Rain can drip between the batteries of a drone onto the flight controller beneath them. We need a roof over it.
- The controller is 36 mm square, centred at (0, 0) on a flat metal deck. Its screw heads reach 14 mm above the deck.
- A 24 mm cable hole at (0, -50), with a grommet 28 mm across, needs cover too.
- Leads up to 4 mm thick leave toward +y and -y, within 15 mm of the centre line and up to 30 mm above the deck.
- The batteries' feet hang 37 mm above the deck.
- M3 threads in the deck at (±33, -19).
- It must come off for service.
- 40 a year, outdoors.

One box covers both the controller and the cable hole: 56 x 100 mm, centred at y = -19, between the two threads. It stands 34 mm high, which leaves 3 mm under the batteries.

The leads decide the ends. Each end wall has an opening 30 mm wide and 30.8 mm high, so the canopy lifts straight off over the wiring. The roof runs on above both openings. It sheds drips but doesn't seal, which is all that's asked.

Forty a year don't pay for a mould, so it is printed in ASA, which stands sunlight. It prints upside down on its roof, and only the two screw lugs need support. Walls are 1.6 mm, and the lugs 2.4 mm because the screws clamp them.

The part in build123d (millimetres):

```python
"""Avionics canopy. The top of the deck that it stands on lies at z = 28 (FLOOR_Z), not at 0; x and y count from the controller's centre."""

from typing import NamedTuple
from build123d import *

UPPER_T = 3
UPPER_Z = 25
FLOOR_Z = UPPER_Z + UPPER_T
CANOPY_W, CANOPY_L, CANOPY_Y, CANOPY_TOP, CANOPY_WALL, CANOPY_LUG = 56, 100, -19, 62, 1.6, 2.4  # keeps drips off the flight controller
LEAD_NOTCH_W = 30
UP = (0, 0, 1)
DOWN = (0, 0, -1)
LOW = (Align.CENTER, Align.CENTER, Align.MIN)
PITCH = {3: 0.5, 4: 0.7, 5: 0.8, 6: 1.0}
CLEAR = {3: 3.4, 4: 4.5, 5: 5.5, 6: 6.6}
SUNK_HEAD = 2.24  # ISO 10642: head over thread diameter
DRILL_POINT = 0.3  # of the diameter, at 118 degrees


class Holes(NamedTuple):
    """Like holes: their mouths, the way into the piece, size and depth. A tapped or sunk hole has its screw's size."""
    at: list
    way: tuple
    d: float
    depth: float
    kind: str = "through"  # or blind, flat, reamed, tapped, tapped through, sunk


def cut_holes(*groups):
    for h in groups:
        with Locations(*[Plane(p, z_dir=h.way) for p in h.at]):
            Cylinder((CLEAR[h.d] if h.kind == "sunk" else h.d) / 2, h.depth, align=LOW, mode=Mode.SUBTRACT)
            if h.kind == "sunk":
                Cone(SUNK_HEAD * h.d / 2, 0, SUNK_HEAD * h.d / 2, align=LOW, mode=Mode.SUBTRACT)
            if h.kind in ("blind", "tapped"):
                d, depth = (h.d, h.depth) if h.kind == "blind" else (h.d - PITCH[h.d], h.depth + 2 * PITCH[h.d])
                Cylinder(d / 2, depth, align=LOW, mode=Mode.SUBTRACT)
                with Locations((0, 0, depth)):
                    Cone(d / 2, 0, DRILL_POINT * d, align=LOW, mode=Mode.SUBTRACT)


CANOPY_HOLES = Holes([(s * (CANOPY_W / 2 + 5), CANOPY_Y, FLOOR_Z) for s in (-1, 1)], DOWN, 3, UPPER_T, "tapped through")

with BuildPart() as canopy:
    with BuildSketch(Plane.XY.offset(FLOOR_Z)):
        with Locations((0, CANOPY_Y)):
            SlotCenterToCenter(2 * CANOPY_HOLES.at[1][0], 9)
    extrude(amount=CANOPY_LUG)
    for wall, mode in ((0, Mode.ADD), (CANOPY_WALL, Mode.SUBTRACT)):
        with BuildSketch(Plane.XY.offset(FLOOR_Z)):
            with Locations((0, CANOPY_Y)):
                RectangleRounded(CANOPY_W - 2 * wall, CANOPY_L - 2 * wall, 6 - wall)
        extrude(amount=CANOPY_TOP - FLOOR_Z - wall, mode=mode)
    with Locations((0, CANOPY_Y, FLOOR_Z)):
        Box(LEAD_NOTCH_W, CANOPY_L, CANOPY_TOP - FLOOR_Z - 2 * CANOPY_WALL, align=LOW, mode=Mode.SUBTRACT)
    cut_holes(Holes(CANOPY_HOLES.at, UP, CLEAR[3], CANOPY_LUG))

result = canopy.part
```
